A removable mount on a drone's nose deck holds a 160 g action camera. Coordinates in mm: x from the centre line, y toward the tail, z up from the deck.

- M3 x 8 button screws, with heads 5.7 mm wide, go down at (±16, -118.5) and (±12, -92). They pass 2 mm of deck and need at least 4 mm of thread below it.
- The camera's foot has two 3 mm tongues, rounded to 7.5 mm about an M5 hinge. Its thumb screw bears 7.7 mm from the centre line, on a 10 mm seat, and needs a nut that cannot turn or shake loose.
- A battery pad begins at y -82.5.
- Full thrust puts 9 N on the camera, whose mass centre is 40 mm from the hinge.
- Printers run rigid plastic only.
- Quantity: 1,000 a year.

The fork has slots from above and pockets from both sides, which in a mould would need slides. At 1,000 a year it is printed in PA12 powder.

A 3.5 mm base follows the nose and ends at y -83.3, short of the battery pad. The screw heads sit in pockets on 1.5 mm of nylon. An M3 x 8 screw then has 8 - 1.5 - 2 = 4.5 mm left for its thread.

The hinge is 11.5 mm above the deck. The tongues' 7.5 mm radius therefore clears the base by 0.5 mm as the camera tilts. Two 3.2 mm gaps leave a 3 mm middle prong.

On the right, a 10 mm counterbore brings the thumb screw's seat to 7.7 mm. On the left, a hexagon 7.82 mm across flats grips an 8 mm M5 lock nut. The nut's locking ring ends 12.5 mm from the centre line, and one 0.8 mm thread must show beyond it, so the thumb screw must reach 7.7 + 12.5 + 0.8 = 21 mm past its seat. Measure the camera's screw first: a shorter one may miss the ring and shake loose. Replace it with an M5 x 25 cap screw, whose 8.5 mm head fits the seat.

The camera can load the hinge with 9 x 0.040 = 0.36 N m. I expect the clamp to hold about 1 N m, still to be tested. Rigid nylon damps little vibration.

CAD program (CadQuery, mm):

```python
"""Action camera mount."""

import math

import cadquery as cq

M3_CLEAR = 3.2
M5_CLEAR = 5.2
BOTTOM_T, ARM_T, MIDDLE_T, TOP_T, PAD_T = 3, 8, 3, 2, 3
BAY_H = 25
BOTTOM_Z = PAD_T
ARM_Z = BOTTOM_Z + BOTTOM_T
MIDDLE_Z = ARM_Z + ARM_T
FLOOR_Z = MIDDLE_Z + MIDDLE_T
TOP_Z = FLOOR_Z + BAY_H
DECK_Z = TOP_Z + TOP_T
POST_X = 12
NOSE_POST_Y = -92
BROW = [(11, -122.5, 1.2), (11, -127.5, 1), (16.5, -128, 2), (19.5, -125, 2), (19.5, -113, 3), (16, -107.5, 2), (10.5, -106.5, 1.2), (19.5, -92, 2)]
CHEEK_X = 13.5
CHEEK_T = 5
CHEEK_SCREW_X = CHEEK_X + CHEEK_T / 2
CHEEK_TOP_Y = -118.5
HEAD_POCKET_D = 6.2
FORK_AXIS, FORK_R, FORK_HALF, FORK_HEEL_Y = (-116.5, 55.5), 7.5, 12.5, -103
PRONG_T, PRONG_GAP = 3, 3.2
THUMB_SEAT_D, THUMB_SEAT_X = 10, -(1.5 * PRONG_T + PRONG_GAP)  # the camera's thumb screw bears here, and passes through the nut if it reaches 21 mm further
MOUNT_T, MOUNT_EAR_T, MOUNT_WEB = 3.5, 2.5, 1.5
MOUNT_BACK = [(16, -87.5, 2), (12, -83.3, 2)]
MOUNT_EAR = [(FORK_HALF, -106), (25, -106), (25, -130), (9, -130), (9, BROW[0][1]), (FORK_HALF, BROW[0][1])]
MOUNT_POCKET_AF, M5_NUT, NUT_GRIP = 6.6, (8, 4.7, 6.2), 0.18  # ISO 7040 M5: flats, body, height


def outline(points):
    """A closed outline from its corners; a corner's third number is its radius."""
    corners = [cq.Vector(p[0], p[1], 0) for p in points]
    sketch = cq.Workplane("XY")
    for i, corner in enumerate(corners):
        radius = points[i][2]
        back = (corners[i - 1] - corner).normalized()
        ahead = (corners[(i + 1) % len(corners)] - corner).normalized()
        half_angle = back.getAngle(ahead) / 2
        setback = radius / math.tan(half_angle)
        start = corner + back * setback
        end = corner + ahead * setback
        middle = corner + (back + ahead).normalized() * (radius / math.sin(half_angle) - radius)
        sketch = sketch.lineTo(start.x, start.y) if i else sketch.moveTo(start.x, start.y)
        sketch = sketch.threePointArc((middle.x, middle.y), (end.x, end.y))
    return sketch.close()


def both_sides(half):
    """Corners of an outline that is symmetric about x = 0."""
    return [*half, *[(-p[0], *p[1:]) for p in reversed(half) if p[0]]]


def pairs(x, *ys):
    return [(side * x, y) for y in ys for side in (1, -1)]


def over_corners(flats):
    """Width of a hexagon over its corners, from its width over flats."""
    return flats / math.cos(math.radians(30))


NOSE_POSTS = pairs(POST_X, NOSE_POST_Y)
CHEEK_TOPS = pairs(CHEEK_SCREW_X, CHEEK_TOP_Y)

y, z = FORK_AXIS[0], FORK_AXIS[1] - DECK_Z


def crown(angle):
    """A point on the rounded top of the fork, in the YZ plane."""
    a = math.radians(angle)
    return (y + FORK_R * math.cos(a), z + FORK_R * math.sin(a))


part = outline(both_sides([*BROW, *MOUNT_BACK])).extrude(MOUNT_T)
for side in (1, -1):
    ear = (
        cq.Workplane("XY", origin=(0, 0, MOUNT_EAR_T))
        .polyline([(side * x, v) for x, v in MOUNT_EAR])
        .close()
        .extrude(MOUNT_T)
    )
    part = part.cut(ear)

fork = (
    cq.Workplane("YZ")
    .moveTo(*crown(35))
    .threePointArc(crown(112.5), crown(190))
    .lineTo(BROW[0][1], MOUNT_T)
    .lineTo(BROW[0][1], MOUNT_WEB)
    .lineTo(FORK_HEEL_Y - 4, MOUNT_WEB)
    .lineTo(FORK_HEEL_Y, MOUNT_T)
    .close()
    .extrude(FORK_HALF, both=True)
)
gaps = (
    cq.Workplane("XY", origin=(0, 0, MOUNT_T))
    .pushPoints(pairs((PRONG_T + PRONG_GAP) / 2, y))
    .rect(PRONG_GAP, 4 * FORK_R)
    .extrude(z + FORK_R)
)
part = part.union(fork).cut(gaps)

nut = (
    cq.Workplane("YZ", origin=(FORK_HALF, y, z))
    .polygon(6, over_corners(M5_NUT[0] - NUT_GRIP))
    .extrude(-M5_NUT[2])
)
thumb_side = cq.Workplane("YZ", origin=(-FORK_HALF, y, z))
thumb_seat = thumb_side.circle(THUMB_SEAT_D / 2).extrude(FORK_HALF + THUMB_SEAT_X)
thumb_hole = thumb_side.circle(M5_CLEAR / 2).extrude(2 * FORK_HALF)
part = part.cut(nut).cut(thumb_seat).cut(thumb_hole)

head_pockets = (
    cq.Workplane("XY", origin=(0, 0, MOUNT_WEB))
    .pushPoints(CHEEK_TOPS)
    .circle(HEAD_POCKET_D / 2)
    .extrude(MOUNT_T)
)
# local x runs along +y, so the hexagons have their corners on the y axis
nut_pockets = (
    cq.Workplane(cq.Plane(origin=(0, 0, MOUNT_WEB), xDir=(0, 1, 0), normal=(0, 0, 1)))
    .pushPoints([(py, -px) for px, py in NOSE_POSTS])
    .polygon(6, over_corners(MOUNT_POCKET_AF))
    .extrude(MOUNT_T)
)
screw_holes = (
    cq.Workplane("XY")
    .pushPoints([*CHEEK_TOPS, *NOSE_POSTS])
    .circle(M3_CLEAR / 2)
    .extrude(MOUNT_T)
)
result = part.cut(head_pockets).cut(nut_pockets).cut(screw_holes)
```
